We need the crossmember that carries a plastic bumper at each end of a small electric research car. Take the middle of the beam's axis as datum, 210 mm above ground.

- Two frame posts of 40 mm square tube stand behind it, at 140 mm left and right. An M8 bolt passes through each post at the height of the datum and also holds the beam.
- The bumper hangs from two 4 mm plates on the beam's front face, centred 195 mm left and right and 78 mm wide. Its screws lie 50 mm below the datum.
- From the posts to the bumper's back there are 45 mm, plates included.

People push the laden car up a ramp by the bumper with 560 N. It lives in spray and road dirt. Make 60 a year.

The bolts must clamp hard without crushing the beam, and the plates need a flat face beyond the posts.

- **Stock:** 40 x 40 x 2 mm S235 square tube, sawn to 480 mm. It fills 40 of the 45 mm, which leaves room for the 4 mm plates. Its ends lie 6 mm beyond them.
- **Strength:** each plate takes 280 N, 55 mm outside its bolt. That is 15 N m on a section modulus of about 2,600 mm³ at the bolt hole, or under 6 MPa. The size follows from the faces it must offer.
- **Bolt holes:** 12.1 mm right through at 140 mm each side. They take a 12 mm steel sleeve, so that the bolt's force passes through the sleeve and not the 2 mm walls. Each mouth is countersunk, so that the sleeve's weld can be dressed flush and the beam lies flat on the post.
- **Finish:** powder coated after the plates and sleeves are welded on.

CAD program (CadQuery, mm):

```python
"""Bumper beam."""

import cadquery as cq

TUBE, TUBE_WALL, TUBE_R = 40, 2, 3
RAIL_X = 140
CRUSH_HOLE = 12.1
CRUSH_GROOVE = 1.2
BEAM_L = 480
SIDES = (-1, 1)

inside = (
    cq.Workplane("XY")
    .box(BEAM_L, TUBE - 2 * TUBE_WALL, TUBE - 2 * TUBE_WALL)
    .edges("|X")
    .fillet(TUBE_R - TUBE_WALL)
)

result = (
    cq.Workplane("XY")
    .box(BEAM_L, TUBE, TUBE)
    .edges("|X")
    .fillet(TUBE_R)
    .cut(inside)
    .faces("<Y")
    .workplane(origin=(0, 0, 0))
    .pushPoints([(s * RAIL_X, 0) for s in SIDES])
    .hole(CRUSH_HOLE)
    .faces("<Y or >Y")
    .edges("%CIRCLE")
    .chamfer(CRUSH_GROOVE)
)
```
